A soft arm of about 6 g, with up to 20 g at its tip, hangs through a 36 mm hole in a 10 mm plate, and this part holds it there so that arm and holder lift out upward together. From the plate's top face and the arm's axis, the arm offers a hollow resin neck 11.75 mm across that ends 6.5 mm up, with a 0.6 mm flat toward the holder's screws and, opposite, a notch for an M3 screw crossing 6.7 mm off the axis at 4 mm height; a catheter and six thin tubes rise out of its 8.2 mm bore. A 1.1 mm probe lead comes up through the plate's hole beside the neck, on the notch's side, and needs a free way there. The plate has holes for M3 inserts every 30° at 24 mm radius, and the arm must neither turn nor drop if the grip slackens; ten a year, used indoors.

The load is tiny, but the neck is thin resin and must be gripped evenly. A slit collar does that, where a set screw would press on one spot. The collar is 18 mm across with a 12.05 mm seat. Its 2 mm slit can take up 0.64 mm of bore, twice the 0.3 mm of play, and lets the tubes pass in sideways.

The neck stops against a shoulder 6.5 mm up, above which a 10 mm bore clears the tubes. A flat in the seat stops rotation. The pinch screw runs through the neck's notch, so a loose clamp still holds the arm. Its insert sits at the outer end of the far ear, where tightening pulls it against a step.

A bracket on the side away from the slit takes three screws, and an arc-shaped pilot, 1.5 mm deep, locates it against the edge of the plate's hole. It is printed in PETG upside down, so the collar flexes along its layers.

The model, in build123d:

```python
"""Base clamp. A slit collar that grips the arm's neck, in line with its ears, on a bracket with a pilot. z = 0 is the plate's top face, and the bracket lies toward +Y."""

import math
from build123d import *

ARM_D = 11.75
DISK_THICK = 3
NECK_HEIGHT = 9
KEY_FLAT = 0.6  # down the neck; it keeps the arm from turning in the clamp
ARM_HOLE = 36
PLATE_THICK = 10
RING_HOLES_AT = 24
LEG_HEIGHT = 150
UNDERSIDE = PLATE_THICK + LEG_HEIGHT
DECK = UNDERSIDE + PLATE_THICK
ROOT_HEIGHT = 4.5  # the arm's soft part begins so far up inside the plate's hole
SCREW_HOLE = 3.4
INSERT_D = 4
INSERT_LENGTH = 4
LEAD_IN = 0.4
COLLAR_D, COLLAR_BORE, COLLAR_PLAY = 18, 10, 0.3
CLAMP_HEIGHT, CLAMP_R, CLAMP_SECTOR, CLAMP_CORNER = 8, 29, 84, 3
CLAMP_TURN = -90  # how the clamp is turned on the plate: bracket to the right, pinch screw's head to the front; the part itself is drawn unturned
CLAMP_SCREWS = (60, 90, 120)  # bearings, in the ring of holes
PILOT_DEPTH, PILOT_WALL, PILOT_PLAY = 1.5, 3, 0.2
SLIT, EAR_THICK, EAR_FROM, EAR_REACH = 2, 9, 3, 11  # the slit takes up 0.64 of the bore before it closes
PINCH_AT = 6.7  # the pinch screw runs 0.7 deep through a notch of the neck, so the arm can't drop out of a slack clamp
PINCH_WINDOW = 8.4  # where the screw's hole opens into the seat, with square ends
ON_FACE = (Align.CENTER, Align.CENTER, Align.MIN)


def polar(radius, bearing, z=0):
    return Vector(radius * math.cos(math.radians(bearing)), radius * math.sin(math.radians(bearing)), z)


def up(z):
    return Pos(0, 0, z)


CLAMP = up(DECK) * Rot(0, 0, CLAMP_TURN)
PINCH = CLAMP * Pos(0, -PINCH_AT, CLAMP_HEIGHT / 2) * Rot(0, 90, 0)


def key_plane(play=0):
    """The flat of the neck, as the clamp lies; what is kept lies above it."""
    return Plane.XZ.offset(KEY_FLAT - (ARM_D + play) / 2)


shoulder = ROOT_HEIGHT + DISK_THICK + NECK_HEIGHT - PLATE_THICK
pilot_r = ARM_HOLE / 2 - PILOT_PLAY
sector = [(0, 0), *(polar(2 * CLAMP_R, 90 + s * CLAMP_SECTOR / 2) for s in (-1, 1))]
with BuildPart() as clamp:
    with BuildSketch():
        Circle(pilot_r)
        Circle(pilot_r - PILOT_WALL, mode=Mode.SUBTRACT)
        Polygon(*sector, align=None, mode=Mode.INTERSECT)
    extrude(amount=-PILOT_DEPTH)
    with BuildSketch() as bracket:
        Circle(CLAMP_R)
        Polygon(*sector, align=None, mode=Mode.INTERSECT)
        fillet(bracket.vertices().group_by(Axis.Y)[-1], CLAMP_CORNER)
        Circle(COLLAR_D / 2)
        with Locations((0, -EAR_FROM)):  # ears, opposite the bracket
            Rectangle(2 * EAR_THICK + SLIT, EAR_REACH - EAR_FROM, align=(Align.CENTER, Align.MAX))
    extrude(amount=CLAMP_HEIGHT)
    Hole(COLLAR_BORE / 2)
    with BuildSketch():
        Circle((ARM_D + COLLAR_PLAY) / 2)
        split(bisect_by=key_plane(COLLAR_PLAY))
    extrude(amount=shoulder, mode=Mode.SUBTRACT)
    chamfer(clamp.edges(Select.LAST).group_by(Axis.Z)[0], LEAD_IN)
    Box(SLIT, EAR_REACH + 1, 3 * CLAMP_HEIGHT, align=(Align.CENTER, Align.MAX, Align.CENTER), mode=Mode.SUBTRACT)
    with Locations(*(polar(RING_HOLES_AT, bearing) for bearing in CLAMP_SCREWS)):
        Hole(SCREW_HOLE / 2)
    with Locations(CLAMP.inverse() * PINCH):
        Cylinder(SCREW_HOLE / 2, 2 * EAR_THICK + SLIT, mode=Mode.SUBTRACT)
        Box(SCREW_HOLE, PINCH_AT, PINCH_WINDOW, align=(Align.CENTER, Align.MIN, Align.CENTER), mode=Mode.SUBTRACT)
        with Locations((0, 0, -SLIT / 2 - EAR_THICK)):
            Cylinder(INSERT_D / 2, INSERT_LENGTH, align=ON_FACE, mode=Mode.SUBTRACT)

result = clamp.part
```
